This left end of a 690 V switch housing, 89 mm square outside, insulates one pole, carries its 28 mm rotor journals and takes the rotor's latches and stop; 30,000 are needed a year. From the shaft axis and the wall between pole and end space (x rear, y up, z to the pole), it meets:

- 3 mm copper terminals centred at z = 20, in pockets cut to suit;
- the next section at z = 21.5, with 11.4 mm deep sockets round earthed M4 studs at (0, 28) and (0, −36);
- 25.4 mm wide arc chutes front and rear at z = 20, clipped into openings 55 mm high;
- a steel bracket at z = −14, which locates the housing: 80.5 mm high, with its front edge at x = −41.4 and open 5 mm slots for the studs;
- two latch slides, 15 mm wide, at ±45° to the rear, whose springs push up to 130 N against radius 52.

An 8 mm thick lug, 22° either side of its middle and 29 mm in radius with rounded corners, must stop 45° either side of forward under 24.7 Nm. Terminal-to-stud creepage must be at least 12.5 mm, amid arcs and damp.

Arcs, heat and tracking call for BMC. It is compression moulded with the tool opening along the shaft, so the walls have 0.7° of draft, except in the shallow terminal pockets. The chute openings widen towards the seam, from 55 mm high at z = 1.5 to 55.5 mm: with the opposite draft they would narrow by about 0.2 mm at the top and at the bottom, and this undercut would lock the part in the tool. Nothing undercuts. The next section has the other half of each opening, and its designer is asked to let that half widen towards the seam by 0.7° too.

A 5 mm partition separates pole from end space, and the bore is 28.2 mm at its narrowest. The terminal pockets are 2.85 mm deep: the 3 mm bars stand 0.15 mm proud and the next section clamps them.

Round each stud a 9 mm sleeve runs 11 mm past the seam. From the terminal along the sleeve and over its end to the stud is 13.2 mm.

The end space is 12 mm deep. Two channels, 15.2 mm wide, guide the latch slides and end at radius 52. The posts round the studs widen into the stops. The flat of the lug bears between radius 21.5 and about 27, so 24.7 Nm gives about 1,030 N, or 24 MPa.

The part in build123d (millimetres):

```python
"""Left section."""

from functools import cache
from math import cos, radians, sin
from build123d import *

DRAFT = 0.7
PLAY = 0.1
FLOAT = 0.3
THROW, LEVER_UP = 45, 135
BAR_W = 25
BAR_T = 3
TIP = 81
ROWS = 58
KNIFE_GAP, KNIFE_IN, KNIFE_OUT, KNIFE_SWEEP = 18.5, 12, 30, 8  # the knives stand 8 clear of the chutes' clips and end plates
KEY_IN, KEY_OUT, EAR_TIP, LOBE_TIP, LOBE_FROM, LOBE_TO, KEY_NOTCH = 34, 41.5, 8, 39.5, 35.5, 38.5, 35.5  # they key the bars in the walls
POCKET_PLAY, SEAM = 0.15, 0.15  # the bars stand proud of their pockets by the seam, so that the studs clamp each section on its three bars
BODY, WIDTH, CORNER, WALL, RIM, PITCH = 89, 153, 7, 4, 3, 40
WINDOW_H, WINDOW_W, RECESS_W, RECESS_DEEP, RECESS_R, JAMB = 55, 27, 37, 3.5, 1.5, 4
BORE, BOSS, BOSS_GAP, END_POST = 28.2, 37, 9.3, 12
CHAMBER_H, PARTITION, POST, SLEEVE, SLEEVE_L, END_DEEP, END_BOSS, RIB = 62, 6, 16, 9, 11, 12, 33, 4.5
TONGUES, TONGUE_HIGH = [(31.5, 42), (-33, -29.5)], 2  # they enter a bracket's stud slots
STUDS = [(0, 28), (0, -36)]
STUD_HOLE = 4.5
BRACKET_T = 2.5
BRACKET_H = 80.5
STUD_SLOT = 5
STUD_SLOT_FROM = 25
CAM_T = 8
CAM_ROOM = 21.5
LUG_ANGLE = 22
STOP_R = 31
STOP_FOOT = 37
SLIDE_W = 15
SPRING_BACK = 52
HALF, INSIDE = BODY / 2, BODY / 2 - WALL
END = PITCH * 3 / 2
SEAT = WIDTH / 2 - BRACKET_T
FLOOR = SEAT - END_DEEP
CAM_MIDDLE = (FLOOR + SEAT) / 2
CAM_AT = CAM_MIDDLE - CAM_T / 2
DETENT_ANGLES = (THROW, -THROW)


def polar(r, angle):
    return r * cos(radians(angle)), r * sin(radians(angle))


def both_sides(right):
    """Corners (x, y, radius) of an outline, from its right half."""
    return right + [(-x, y, r) for x, y, r in reversed(right)]


def outline(corners, holes=()):
    """A sketch from corners (x, y, radius) and holes (x, y, diameter)."""
    with BuildSketch() as s:
        Polygon(*[c[:2] for c in corners], align=None)
        for x, y, r in corners:
            if r:
                fillet(s.vertices().sort_by_distance((x, y, 0))[0], r)
        for x, y, d in holes:
            with Locations((x, y)):
                Circle(d / 2, mode=Mode.SUBTRACT)
    return s.sketch


def disc(d, places=((0, 0),)):
    with BuildSketch() as s, Locations(*places):
        Circle(d / 2)
    return s.sketch


def block(w, h, r=0, places=((0, 0),)):
    with BuildSketch() as s, Locations(*places):
        RectangleRounded(w, h, r) if r else Rectangle(w, h)
    return s.sketch


def drafted(sketch, z0, z1, mode=Mode.ADD, angle=DRAFT):
    """Extrudes a sketch from z0 to z1 in the open part: a boss narrows on the way, a pocket widens."""
    for face in sketch.faces():
        prism = Solid.extrude(Pos(0, 0, z0) * face, (0, 0, z1 - z0))
        sides = [f for f in prism.faces() if abs(f.normal_at().Z) < 0.5]
        add(prism.draft(sides, Plane((0, 0, z0), z_dir=(0, 0, z1 - z0)), -angle if mode == Mode.SUBTRACT else angle), mode=mode)


COMMON = both_sides([(BAR_W / 2, TIP, 1), (BAR_W / 2, KEY_OUT, 2.5), (KNIFE_OUT, KEY_OUT, 3), (KNIFE_OUT, KNIFE_GAP, 2)])
ROW_IN, ROW_OUT = (ROWS - BAR_W) / 2, (ROWS + BAR_W) / 2
SUPPLY = [(x, -y, r) for x, y, r in [
    (ROW_OUT, TIP, 1), (ROW_OUT, HALF - 0.5, 1.2), (KEY_NOTCH, KEY_OUT + 0.5, 1.5), (KEY_NOTCH, LOBE_TO, 1.5), (LOBE_TIP, LOBE_TO, 1.2), (LOBE_TIP, LOBE_FROM, 1.2),
    (KNIFE_OUT, LOBE_FROM, KNIFE_SWEEP), (KNIFE_OUT, KNIFE_GAP, 2), (KNIFE_IN, KNIFE_GAP, 2),
    (KNIFE_IN, KEY_IN, 1.5), (EAR_TIP, KEY_IN, 1.5), (EAR_TIP, KEY_OUT, 1.5), (ROW_IN, KEY_OUT, 2.5), (ROW_IN, TIP, 1)]]


@cache
def pole_half(seat):
    """Half of a pole's chamber. The half that seats the terminals has their pockets and the stud sleeves."""
    pole = PITCH / 2
    bed = pole - BAR_T / 2
    seam = bed + BAR_T - SEAM if seat else bed
    with BuildSketch() as chamber:
        RectangleRounded(2 * INSIDE, CHAMBER_H, 2)
        add(disc(POST, STUDS), mode=Mode.SUBTRACT)
        add(block(POST, POST, 0, [(0, STUDS[0][1] + POST / 2)]), mode=Mode.SUBTRACT)
    with BuildSketch() as collar:
        Circle(BOSS / 2)
        add(block(POST / 2, POST / 2, 0, [(0, BOSS / 2)]))
    with BuildPart() as windows:
        # They are cut out, so they widen towards the seam
        drafted(block(2 * WALL + 2, WINDOW_H, 0, [(HALF, 0), (-HALF, 0)]), pole - RECESS_W / 2, seam, angle=-DRAFT)
        fillet(windows.edges().filter_by(Axis.X).group_by(Axis.Z)[0], RECESS_R)
    jamb = HALF - RECESS_DEEP - JAMB / 2
    with BuildPart() as p:
        drafted(block(BODY, BODY, CORNER), 0, seam)
        drafted(chamber.sketch, PARTITION / 2, seam, Mode.SUBTRACT)
        add(windows.part, mode=Mode.SUBTRACT)
        drafted(block(JAMB, CHAMBER_H + 2, 0, [(jamb, 0), (-jamb, 0)]), 0, pole - WINDOW_W / 2)
        drafted(collar.sketch, PARTITION / 2, pole - BOSS_GAP)
        drafted(disc(BORE), 0, seam, Mode.SUBTRACT)
        if seat:
            with BuildSketch(Plane.XY.offset(bed)):
                add([outline(COMMON), outline(SUPPLY)])
                offset(amount=POCKET_PLAY)
                mirror(about=Plane.YZ)
            extrude(amount=BAR_T, mode=Mode.SUBTRACT)
            drafted(disc(SLEEVE, STUDS), bed, seam + SLEEVE_L)
        else:
            drafted(disc(SLEEVE, STUDS), seam - SLEEVE_L - 4 * PLAY, seam, Mode.SUBTRACT)
        drafted(disc(STUD_HOLE, STUDS), 0, seam + SLEEVE_L, Mode.SUBTRACT)
    return p.part


@cache
def end_half():
    # The room behind a bracket, with two stud posts that widen into the stops, and a channel for each detent
    top, seat, floor = WIDTH / 2 - END, SEAT - END, FLOOR - END
    with BuildSketch() as walls:
        Polygon((END_POST / 2, 0), (END_POST / 2, HALF), (-END_POST / 2, HALF), (-END_POST / 2, STOP_FOOT), polar(STOP_R, LEVER_UP - LUG_ANGLE), (0, 0), align=None)
        mirror(about=Plane.XZ)
        for angle in DETENT_ANGLES:
            Rectangle(BODY, SLIDE_W + 2 * RIB, angle, align=(Align.MIN, Align.CENTER))
        Circle(CAM_ROOM, mode=Mode.SUBTRACT)
    with BuildSketch() as room:
        RectangleRounded(2 * INSIDE, 2 * INSIDE, CORNER - WALL)
        add(walls.sketch, mode=Mode.SUBTRACT)
        for angle in DETENT_ANGLES:
            RectangleRounded(SPRING_BACK, SLIDE_W + 2 * PLAY, 1.5, angle, align=(Align.MIN, Align.CENTER))
    # The front rim, a pad on each post and the tongues place the housing on the bracket, so that it never hangs on the shaft
    with BuildSketch() as recess:
        add(block(2 * BODY, BODY - 2 * RIM, CORNER - RIM, [(HALF + RIM, 0)]))
        add(block(END_POST, RIM, 0, [(0, s * ((BRACKET_H + RIM) / 2 + PLAY)) for s in (1, -1)]), mode=Mode.SUBTRACT)
    with BuildPart() as p:
        drafted(block(BODY, BODY, CORNER), 0, top)
        drafted(room.sketch, floor, top, Mode.SUBTRACT)
        drafted(recess.sketch, seat, top, Mode.SUBTRACT)
        for y0, y1 in TONGUES:
            drafted(block(STUD_SLOT - 2 * PLAY, y1 - y0, 0.5, [(0, (y0 + y1) / 2)]), seat, seat + TONGUE_HIGH)
        drafted(disc(END_BOSS), floor, CAM_AT - FLOAT - END)
        drafted(disc(BORE), 0, top, Mode.SUBTRACT)
        drafted(disc(STUD_HOLE, STUDS), 0, top, Mode.SUBTRACT)
        drafted(disc(STUD_HOLE, [(0, -STUD_SLOT_FROM - 1)]), floor, top, Mode.SUBTRACT)
    return p.part


left = end_half()
right = pole_half(True)

with BuildPart() as p:
    add([left.mirror(Plane.XY), right])

result = p.part
```
